Design the insulating end piece that holds half of a 660 V pole and the switch's indexing. Datum: shaft axis and pole middle plane.

- Rotor: Ø26 to 12.5 mm out, then a Ø20 spigot.
- Cam: Ø23.2 nose from 15.2 to 19.7 mm, loaded with 890 N; lobes of radius 16.5 beyond, which swing only 45° either side of upright and reach at most 15 mm ahead or behind.
- Two plungers, above and below, 16 wide × 12.6 along the shaft, centred 22.3 mm out. They reach 21.3 mm from the axis at rest and lift 3.2 mm. Their Ø12.4 springs push outward with up to 256 N and seat 35.9 mm from the axis.
- Blades: sweep radius 24.4, within 5.1 mm of the plane.
- Contacts: 15 × 3 mm, centred on the plane, necked to 12 between radii 31 and 35.
- Stud sleeves Ø6: 12 ahead, 32.5 up; 12 behind, 32.5 down.
- Chute: 25.5 mm wide, 26.3 over its staked tabs, centred on the plane; rests at radius 17, hooks 9 behind and 27 up.
- End plate: 75 × 2.5 mm, 28.75 mm out; its front edge is 17.5 mm ahead, and it runs out behind.

Yearly need: 50,000.

Everything but the chute enters along the shaft, so the piece is a BMC compression moulding pulled that way, without undercuts.

The plungers run in two channels open toward the end plate, which shuts them. Each is 16.45 mm wide and narrows to 13.15 mm for the spring. The narrow part ends at the 3.3 mm outer wall, which takes the 256 N. Blocks with sides a little under 3 mm thick surround the channels, and ribs tie them to the front and rear walls.

The cam's nose turns in a 23.35 mm bore, 4.5 mm long. At 890 N the pressure is 890/(23.2 × 4.3) = 9 MPa. Inward of it the bore shrinks to 20.3 mm, just enough for the spigot, which lengthens the surface path from live parts to the steel cam.

On the pole side are a 17 mm radius hub, half a window, and contact grooves 1.45 mm deep that let the studs clamp the copper. A rim locates the end plate.

The model, in build123d:

```python
"""Right section."""

from math import radians, tan
from build123d import *

HEIGHT = 117
DRAFT, BORE_DRAFT = 0.6, 1
PLAY = 0.1
FIT, SNUG = 0.3, 0.15  # across, between pieces that slip together, and between those that locate each other
BODY_D, BODY_H, BODY_R, WALL = 38, 78, 1.5, 3
END_L = 31.25
SEAM = 0.1  # the seams stay so far open, so that the studs clamp the fixed contacts
ROOM_Z = 27
WINDOW_X, SEAT_X, LEDGE_Z = 6.3, 13.4, 6.5
BAR_R = 6
HUB_R, HUB_WEB_Z = 17, 9
LOWER_ROOM_X, END_ROOM_X = 16.5, 19.5
CATCH_Y, CATCH_H = 9, 1.5  # the ledge that holds a chute
CORING_D, CORING_L = 5, 14
STUD_Y = 12
STUD_Z = 32.5
BOSS_R = 5.5
STUDS = ((-STUD_Y, STUD_Z), (STUD_Y, -STUD_Z))
SPARES = tuple((-y, z) for y, z in STUDS)
SLEEVE_D = 6
PLATE_T = 2.5
PLATE_H = 75
PLATE_FRONT = 17.5
SEAT_L = END_L - PLATE_T
BAR_W = 15
BAR_T = 3
KNIFE_Z = 17
CORNER_W, CORNER_H = 4, 5  # the bevelled edge; the blades leave its outer end last, so that the arc starts at their tips
NECK_W, NECK_FROM, NECK_TO = 12, 30, 36
DRUM_D, DRUM_X = 26, 12.5
COLLAR_D = 24
SPLINE_D = 20
CREST = 16.5
NOSE_D = 23.2
NOSE_X = 15
ROLLER_D = 6
ROLLER_Z = 16.3
LIFT = CREST + ROLLER_D / 2 - ROLLER_Z
PLUNGER_W = 16
PLUNGER_SEAT = 2.5
CUP_H = 2.5
CHANNEL_X, GUIDE_Z = 15.8, 15
COIL_D = 12.4


def across(x):
    """The plane square to the shaft at x; its own axes are y and z."""
    return Plane.YZ.offset(x)


def contact_outline():
    """The flat of a fixed contact: x across it, y outward from the shaft."""
    edge, neck = BAR_W / 2, NECK_W / 2
    side = [(edge, NECK_FROM), (neck, NECK_FROM + 1), (neck, NECK_TO - 1), (edge, NECK_TO), (edge, HEIGHT / 2)]
    return [(edge, KNIFE_Z), *side, *[(-x, y) for x, y in side[::-1]],
            (-edge, KNIFE_Z + CORNER_H), (CORNER_W - edge, KNIFE_Z)]


def half_pole(length, core_x, bore=COLLAR_D, lower_x=LOWER_ROOM_X):
    """The housing from a seam toward +x: half of each window, chute seat, hub and contact groove."""
    grow = 2 * length * tan(radians(DRAFT))
    inner, nose_y = BODY_D / 2 - WALL, -STUD_Y - BAR_R
    with BuildPart() as half:
        with BuildSketch(across(length)):
            RectangleRounded(BODY_D + grow, BODY_H + grow, BODY_R)
        extrude(amount=SEAM / 2 - length, taper=DRAFT)
        with BuildSketch(Plane.YZ):  # window, through front and back
            Rectangle(2 * BODY_D, 2 * ROOM_Z)
        extrude(amount=WINDOW_X, taper=DRAFT, mode=Mode.SUBTRACT)
        with BuildSketch(Plane.YZ) as seat:  # chute seat and upper room
            Polygon((-BODY_D, LEDGE_Z), (0, LEDGE_Z), (0, HUB_WEB_Z), (inner, HUB_WEB_Z),
                    (inner, ROOM_Z + CATCH_H), (CATCH_Y, ROOM_Z + CATCH_H), (CATCH_Y, ROOM_Z),
                    (nose_y, ROOM_Z), (nose_y, BODY_H), (-BODY_D, BODY_H), align=None)
            fillet(seat.vertices().sort_by_distance((nose_y, ROOM_Z))[0], BAR_R)
            Circle(HUB_R, mode=Mode.SUBTRACT)
        extrude(amount=SEAT_X, taper=DRAFT, mode=Mode.SUBTRACT)
        with BuildSketch(Plane.YZ):  # lower room
            with Locations((0, -HUB_WEB_Z)):
                Rectangle(2 * inner, ROOM_Z - HUB_WEB_Z, align=(Align.CENTER, Align.MAX))
            Circle(HUB_R, mode=Mode.SUBTRACT)
        extrude(amount=lower_x, taper=DRAFT, mode=Mode.SUBTRACT)
        with BuildSketch(across(DRUM_X + 2 * PLAY)):  # the drum's bearing
            Circle((DRUM_D + FIT) / 2)
        extrude(amount=-SEAT_X, taper=-BORE_DRAFT, mode=Mode.SUBTRACT)
        with BuildSketch(Plane.YZ):  # contact grooves
            with PolarLocations(0, 2):
                Polygon(*contact_outline(), align=None)
            offset(amount=SNUG / 2, kind=Kind.INTERSECTION)
        extrude(amount=BAR_T / 2, mode=Mode.SUBTRACT)
        with BuildSketch(Plane.YZ):
            with Locations(*SPARES):
                Circle(CORING_D / 2)
        extrude(amount=CORING_L, taper=BORE_DRAFT, mode=Mode.SUBTRACT)
        with BuildSketch(across(core_x)):  # through bores, narrowest where their core pins meet
            Circle((bore + FIT) / 2)
            with Locations(*STUDS):
                Circle(SLEEVE_D / 2 + PLAY)
        extrude(amount=length, both=True, taper=-BORE_DRAFT, mode=Mode.SUBTRACT)
    return half.part


def end_section(half, guides):
    """Half a pole, a hollow end, and a rim round the end plate."""
    with BuildPart() as section:
        add(half)
        with BuildSketch(across(SEAT_L)):
            grow = 2 * SEAT_L * tan(radians(DRAFT))
            RectangleRounded(BODY_D + grow, BODY_H + grow, BODY_R)
            with Locations((-PLATE_FRONT - 3 * PLAY, 0)):
                Rectangle(2 * BODY_D, PLATE_H + 6 * PLAY, align=(Align.MIN, Align.CENTER), mode=Mode.SUBTRACT)
        extrude(amount=PLATE_T)
        with BuildSketch(across(SEAT_L)):
            RectangleRounded(BODY_D - 2 * WALL, BODY_H - 2 * WALL, BODY_R)
            with PolarLocations(0, 2):
                with Locations((BOSS_R - STUD_Y, STUD_Z - BOSS_R)):
                    RectangleRounded(4 * BOSS_R, 4 * BOSS_R, BOSS_R, align=(Align.MAX, Align.MIN), mode=Mode.SUBTRACT)
            if guides:  # a block for each plunger's channel, ribbed to the walls
                with PolarLocations(GUIDE_Z, 2, 90):
                    Rectangle(BODY_H / 2, PLUNGER_W + 2 * WALL, align=(Align.MIN, Align.CENTER), mode=Mode.SUBTRACT)
                    Rectangle(WALL, BODY_D, align=(Align.MIN, Align.CENTER), mode=Mode.SUBTRACT)
        extrude(amount=END_ROOM_X - SEAT_L, taper=DRAFT, mode=Mode.SUBTRACT)
    return section.part


top = ROLLER_Z + LIFT + PLUNGER_SEAT + CUP_H + 1
with BuildPart() as section:
    add(end_section(half_pole(SEAT_L, NOSE_X, SPLINE_D, SEAT_X), guides=True))
    with BuildSketch(across(NOSE_X)):  # the handle's inner bearing
        Circle((NOSE_D + SNUG) / 2)
    extrude(amount=END_ROOM_X - NOSE_X + PLAY, taper=-DRAFT, mode=Mode.SUBTRACT)
    with BuildSketch(across(SEAT_L)):  # channels for the plungers and their springs
        with PolarLocations(GUIDE_Z - FIT, 2, 90):
            for end, width in ((top, PLUNGER_W), (BODY_H / 2 - WALL, COIL_D + FIT)):
                Rectangle(end - GUIDE_Z + FIT, width + FIT + SNUG, align=(Align.MIN, Align.CENTER))
    extrude(amount=CHANNEL_X - SEAT_L, taper=DRAFT, mode=Mode.SUBTRACT)

result = section.part
```
